Chassis floor of a table tennis ball launcher. Datum: swing axis and table; the front is −y, bearings count from there.
- Bowl below: rim 186 mm inside, top at z 128. Screw seats at z 116, radius 88, at 0, 60, 120, 240 and 300°; those at 60 and 240° are locating cups for 7 mm bosses.
- Body above: lower edge at z 135, radius 94.5, with a 3.5 mm spigot of radius 92.3. A window at the front, 8.4 mm wide at its foot, cuts through spigot and wall up to z 149; the receiver's seat stands in it and clocks the body. Its lugs need support at z 227, radius 64, at 66, 135, 225 and 294°, in 7.3 mm sockets.
- Launcher: sole at z 137, y −27 to 8, screws at x ±31.5, y −18.5 and −0.5. A wheel guard dips to z 123 at y −56, 19 mm wide.
- Circuit board: z 137, holes at x ±31, y 18 and 60. Two leads go down behind it.
- Feeder's lead socket, 5.75 × 7.4 mm: at (−48, 22), reachable from above z 220.
- Infrared receiver: underside at z 138.8, y −90.5.
- 100 N from above. 20,000 a year.

Nearly every neighbour is located from here, so a single ABS moulding avoids stacking up errors. All features stand along one pull.

- **Plate:** 2 mm, with a rim band up to z 135 for the body and a lip down into the bowl. Five bosses reach the bowl's seats.
- **Pillars:** four rise to z 227 and end 7 mm across. Below z 213 they widen at 1° a side and are cored from underneath, which keeps the wall near 1.7 mm.
- **Stands:** eight, at z 137, carry launcher and board. Two rails locate the launcher's sole with about 0.4 mm of play at each end.
- **Mast:** a hollow post with a slightly tight nest from z 212 to 221 holds the feeder's socket; a side slot lets its wires out.
- **Openings:** 22 × 40 mm for the wheel guard, and a slot 76 × 18 mm behind the board for the leads and their plugs.
- **Receiver's seat:** a small hollow block at the front.

The model, in FreeCAD:

```python
"""Deck."""

import math
import FreeCAD as App
import Part
from FreeCAD import Vector

WALL = 2
RIB = 1.2
DRAFT = 0.7
PILOT = 2.3
BOSS = 6.4
NECK_Z = 59.5
RING_T = 1.5
BOWL_Z, BOWL_TOP = NECK_Z + RING_T, 128
BOWL = [(0, BOWL_Z), (46, BOWL_Z, 70), (89, 79, 36), (94.4, 107, 90), (95, BOWL_TOP)]
BOWL_SCREWS, BOWL_SCREW_R, BOWL_SEAT_Z = (0, 60, 120, 240, 300), 88, 116
DECK_Z = 129
BODY_Z = 135
WAIST_Z = 229
BELLY_R = 94.5
OUTLET_Y = -79
OUTLET_Z = 191
EYE_Y = -90.5
EYE_Z = 142.5
PILLARS, PILLAR_R, PILLAR_D = (66, 135, 225, 294), 64, 7
STAND_Z = 137
HATCH_Y, HATCH_W = 75, 18
MAST, MAST_Z, NEST_Z = (-48, 22), 221, 212  # the mast that holds the feeder's socket up at the waist
ELEVATION, NIP_Y = 12, -48
WHEEL_D = 40
WHEEL_GAP = 38.2
MOTOR_X = 9.5
SOLE_YS = (-27, 8)
LAUNCHER_SCREWS = [(x, y) for x in (-31.5, 31.5) for y in (-18.5, -0.5)]
BOARD_Y = 39
BOARD_HOLES = [(x, y) for x in (-31, 31) for y in (-21, 21)]
XH_PITCH = 2.5
XH_X = 29
XH_W = 5.75


def tan(degrees):
    return math.tan(math.radians(degrees))


def polar(r, bearing):
    return r * math.sin(math.radians(bearing)), -r * math.cos(math.radians(bearing))


def barrel_z(y):
    return OUTLET_Z + (OUTLET_Y - y) * tan(ELEVATION)


AIM = Vector(0, -1, tan(ELEVATION)).normalize()
NIP = Vector(0, NIP_Y, barrel_z(NIP_Y))
LOWER = NIP + AIM.cross(Vector(-1, 0, 0)) * ((WHEEL_D + WHEEL_GAP) / 2)


def outline(points):
    return Part.Face(Part.makePolygon(points + points[:1]))


def prism(x0, x1, y0, y1, root, tip, draft=DRAFT):
    """A rectangle at height root, which shrinks by its draft on the way to height tip."""
    wires = []
    for by, z in ((0, root), (abs(tip - root) * tan(draft), tip)):
        corners = [
            Vector(x0 + by, y0 + by, z),
            Vector(x1 - by, y0 + by, z),
            Vector(x1 - by, y1 - by, z),
            Vector(x0 + by, y1 - by, z),
        ]
        wires.append(Part.makePolygon(corners + corners[:1]))
    return Part.makeLoft(wires, True, True)


def post(at, root, tip, d, draft=DRAFT):
    """A drafted round boss, or the pin that cores a hole: d across at height tip."""
    height = abs(tip - root)
    return Part.makeCone(d / 2 + height * tan(draft), d / 2, height,
                         Vector(at[0], at[1], root), Vector(0, 0, tip - root))


def pilot(at, mouth, floor):
    """The core hole for an ST2.9 screw: PILOT across where the thread grips."""
    return post(at, mouth, floor, PILOT + 0.08 - 2 * abs(floor - mouth) * tan(0.55), 0.55)


def bar(r0, r1, root, tip, width, bearing=0):
    """A drafted rib along a radius, as wide as width at its tip."""
    half = width / 2 + abs(tip - root) * tan(DRAFT)
    return prism(-half, half, -r1, -r0, root, tip).rotated(Vector(0, 0, 0), Vector(0, 0, 1), bearing)


def pillar_cores():
    return [post(polar(PILLAR_R, a), DECK_Z, WAIST_Z - 18, PILLAR_D - 1, 1) for a in PILLARS]


def round_mast(by):
    """The outline of the feeder's socket, grown all round."""
    (x, y), half_w, half_l = MAST, XH_W / 2 + by, XH_PITCH + 1.2 + by
    return x - half_w, x + half_w, y - half_l, y + half_l


def mast_core():
    return prism(*round_mast(0.8), DECK_Z, NEST_Z - 10)


top, band, lip = DECK_Z + WALL, BELLY_R - WALL, BOWL[-1][0] - WALL - 0.3
stands = [*LAUNCHER_SCREWS, *[(x, BOARD_Y + y) for x, y in BOARD_HOLES]]

profile = [(0, DECK_Z), (lip - 1.8, DECK_Z), (lip - 1.6, DECK_Z - 4.5), (lip - 0.3, DECK_Z - 4.5), (lip, DECK_Z),
           (BELLY_R + 0.1, DECK_Z), (BELLY_R, BODY_Z), (band + 0.15, BODY_Z), (band, top), (0, top)]
deck = outline([Vector(r, 0, z) for r, z in profile]).revolve(Vector(0, 0, 0), Vector(0, 0, 1), 360)

deck = deck.multiFuse([post(polar(BOWL_SCREW_R, a), DECK_Z, BOWL_SEAT_Z, BOSS + 0.6) for a in BOWL_SCREWS])
deck = deck.removeSplitter()
deck = deck.cut([pilot(polar(BOWL_SCREW_R, a), BOWL_SEAT_Z, DECK_Z) for a in BOWL_SCREWS])

for a in PILLARS:
    deck = deck.fuse(post(polar(PILLAR_R, a), top, WAIST_Z - 16, PILLAR_D + 2.4, 1))
    deck = deck.fuse(post(polar(PILLAR_R, a), WAIST_Z - 16, WAIST_Z - WALL, PILLAR_D))
    deck = deck.fuse(bar(PILLAR_R + 4, PILLAR_R + 14, top, top + 14, RIB, a))
    deck = deck.cut(pilot(polar(PILLAR_R, a), WAIST_Z - WALL, WAIST_Z - 19))

deck = deck.fuse(prism(*round_mast(2.7), top, MAST_Z))
# the socket's nest, its lead-in, and the slot for its wires
deck = deck.cut(prism(*round_mast(-0.04), NEST_Z, MAST_Z, 0))
deck = deck.cut(prism(*round_mast(0.5), MAST_Z, MAST_Z - 1, 30))
deck = deck.cut(prism(MAST[0] - 1.5, MAST[0] + 8, MAST[1] - 2.5, MAST[1] + 2.5, MAST_Z, NEST_Z - 8))
deck = deck.cut([*pillar_cores(), mast_core()])

deck = deck.multiFuse([post(at, top, STAND_Z, BOSS) for at in stands])
deck = deck.cut([Part.makeCylinder(PILOT / 2, STAND_Z - DECK_Z + 2, Vector(x, y, DECK_Z - 1)) for x, y in stands])

for y in (SOLE_YS[0] - 1.1, SOLE_YS[1] + 1.1):  # rails that locate the launcher
    deck = deck.fuse(prism(-20, 20, y - 0.8, y + 0.8, top, STAND_Z + WALL))

# the receiver's seat, which also clocks the body
deck = deck.fuse(prism(-3.8, 3.8, -band - 0.5, EYE_Y + 5, top, EYE_Z - 3.7))
deck = deck.cut(prism(-2.3, 2.3, -band + 1.2, EYE_Y + 3.5, EYE_Z - 3.7, top + 0.01))

width = 2 * MOTOR_X + 3
opening = Part.makeBox(width, 40, WALL, Vector(-width / 2, LOWER.y - 20, DECK_Z))
opening = opening.makeFillet(2, [e for e in opening.Edges if e.BoundBox.ZLength > WALL / 2])
hatch = Part.makeBox(2 * XH_X, HATCH_W, WALL, Vector(-XH_X, HATCH_Y - HATCH_W / 2, DECK_Z))
hatch = hatch.multiFuse([Part.makeCylinder(HATCH_W / 2, WALL, Vector(x, HATCH_Y, DECK_Z)) for x in (-XH_X, XH_X)])
deck = deck.cut(opening).cut(hatch.removeSplitter())

result = deck.removeSplitter()
Part.show(result)
```
